A quadcopter for outdoor shows needs an upper deck that ties its four arms together, carries the satellite antenna and lifts off for repairs. Measured from the centre, each diagonal has an arm socket with M2.5 bolts at radii 50.8 and 73.8 mm, 12 mm either side, and a 2 mm peg at 62.3. Each axis has a cover with two M2.5 bolts 43.5 mm out at ±12.5 and a 2 mm peg between them. On top, the antenna's 50 mm square flange takes M2.5 screws from above at radius 25.5 on the diagonals and has 2 mm pegs at x = ±23.3. Inside it a receiver stands on three M2.5 posts at radius 15.5, at 30, 150 and 270 degrees. Its lead passes a grommet for a 14 mm hole at the centre. Each arm's 1.3 N m is shared with a lower deck 20 mm below. Yearly need: 3,000.

Routed phenolic laminate suits a flat deck at a low price, and it doesn't screen radio as carbon would beside an antenna.

At 1.5 mm thick, with its middle 21.5 mm from the lower deck's, it takes 1.3 N m / 21.5 mm = 60 N in its own plane from each arm. The 32 mm wide lobes carry that at under 2 MPa, even across the bolt holes. They run to a radius of 78 mm, which leaves 2.8 mm of laminate beyond the outer holes. A 98 mm square between them covers the electronics, save for the flight board's tongue, which runs 4.5 mm past its edge into the front cover.

The frame bolts pass through plain 2.8 mm holes, so the deck lifts off once they are out and the receiver's lead is unplugged. Only the antenna's four screws need a thread here, and those holes are 4.2 mm for press-in nuts. Holes of 2.2 mm take the pegs and line up arms, covers and antenna before any bolt goes in.

CAD program (build123d, mm):

```python
"""Top plate."""

from math import cos, radians, sin
from build123d import *

M25_CLEAR = 2.8
PEG_HOLE = 2.2
GROMMET_HOLE = 14
ARM_ANGLES = (-45, 45, 135, 225)  # rotors 1 to 4
PLATE_T = 1.5
PLATE_FLATS, LOBE_R, LOBE_W, PLATE_CORNER = 98, 78, 32, 3
TAIL_Y, TAIL_W, TAIL_TIP = 71, 54, 30  # for the lower deck's tail, which this deck lacks
NUT_HOLE = 4.2  # for M2.5 captive nuts
BLOCK_R = 62.3
POST_PITCH = (23, 24)
POD_BOLT_Y = 43.5
POD_BOLT_PITCH = 25
DOME_SCREW_R = 25.5
DOME_PEG_X = 23.3
RECEIVER_R = 15.5
BAY_REAR = 62.2


def polar(radius, angle, across=0):
    """The plan position of a point that lies across from a radius."""
    a = radians(angle)
    return radius * cos(a) - across * sin(a), radius * sin(a) + across * cos(a)


def corners(width, length):
    return [(sx * width / 2, sy * length / 2) for sx, sy in ((1, -1), (1, 1), (-1, 1), (-1, -1))]


def both_sides(half):
    """A closed outline from its right half."""
    return half + [(-x, y) for x, y in reversed(half)]


BLOCK_BOLTS = [polar(BLOCK_R + x, a, y) for a in ARM_ANGLES for x, y in corners(*POST_PITCH)]
POD_BOLTS = [polar(POD_BOLT_Y, a, s * POD_BOLT_PITCH / 2) for a in range(0, 360, 90) for s in (-1, 1)]
FRAME_BOLTS = BLOCK_BOLTS + POD_BOLTS
ROOF_PEGS = [polar(BLOCK_R, a) for a in ARM_ANGLES] + [polar(POD_BOLT_Y, a) for a in range(0, 360, 90)] + [(s * DOME_PEG_X, 0) for s in (-1, 1)]
DOME_SCREWS = [polar(DOME_SCREW_R, a) for a in ARM_ANGLES]
RECEIVER_POSTS = [polar(RECEIVER_R, a) for a in (30, 150, 270)]


def plate_outline(tail=False):
    with BuildSketch() as outline:
        Rectangle(PLATE_FLATS, PLATE_FLATS)
        for angle in ARM_ANGLES[:2]:
            Rectangle(2 * LOBE_R, LOBE_W, rotation=angle)
        if tail:
            Polygon(*both_sides([(TAIL_W / 2, 0), (TAIL_W / 2, BAY_REAR + 1), (TAIL_TIP / 2, TAIL_Y)]), align=None)
        fillet(outline.vertices(), PLATE_CORNER)
    return outline.sketch


with BuildPart() as plate:
    extrude(plate_outline(), PLATE_T)
    with BuildSketch():
        for places, d in ((FRAME_BOLTS + RECEIVER_POSTS, M25_CLEAR), (ROOF_PEGS, PEG_HOLE), (DOME_SCREWS, NUT_HOLE)):
            with Locations(*places):
                Circle(d / 2)
        Circle(GROMMET_HOLE / 2)
    extrude(amount=PLATE_T, mode=Mode.SUBTRACT)

result = plate.part
```
